Each top corner of a four-post machine frame needs stiffening against sway from an arm that turns overhead. Post and beam are both 140 × 140 × 4 mm steel tube, meet at a right angle and share one centre plane; take the inside corner between their faces as datum. Starting, stopping and imbalance of the arm put an estimated 0.45 kN·m into each corner, reversing every turn. The frame stands indoors. Four go into each machine, 240 a year.

The corner needs a short, stiff strut that lands flat on both tubes. S235 hollow section, 90 × 90 × 4 mm, gives that with two 45° saw cuts, then welding and paint.

The axis meets post and beam 68 mm from the corner, so it is 68 × √2 = 96 mm long. Each mitred end is 90 × √2 = 127 mm long and covers the face from about 4 to 132 mm out. The brace nearly fills the corner, yet stays a single piece of tube. At 90 mm it leaves 25 mm of the 140 mm face on each side for the weld.

If it carried the whole moment, the force would be 450 / 0.048 m = 9.4 kN. Over 1,335 mm² of steel that is 7 MPa, low enough for a load that reverses every turn.

The part in CadQuery (millimetres):

```python
"""Knee brace. The origin is where its axis meets the post, and z runs along the axis to the beam; the inside corner lies at x = -48, z = 48."""

import math
import cadquery as cq

KNEE_TUBE = (90, 90, 4)
KNEE_REACH = 68


def box_tube(section, long, mitres=(0, 0)):
    """Hollow section along z, long on its axis. A mitre leans an end by its angle as x grows."""
    wide, high, wall = section
    low, top = (math.tan(math.radians(m)) * (wide / 2 + 0.5) for m in mitres)
    edge = wide / 2 + 0.5

    base = cq.Workplane("XY").workplane(offset=-wide)
    outside = base.rect(wide, high).extrude(long + 2 * wide).edges("|Z").fillet(2 * wall)
    inside = (
        base.rect(wide - 2 * wall, high - 2 * wall)
        .extrude(long + 2 * wide)
        .edges("|Z")
        .fillet(wall)
    )
    mitred = (
        cq.Workplane("XZ")
        .polyline([(-edge, -low), (edge, low), (edge, long + top), (-edge, long - top)])
        .close()
        .extrude(high, both=True)
    )
    return outside.cut(inside).intersect(mitred)


result = box_tube(KNEE_TUBE, KNEE_REACH * math.sqrt(2), (-45, 45))
```
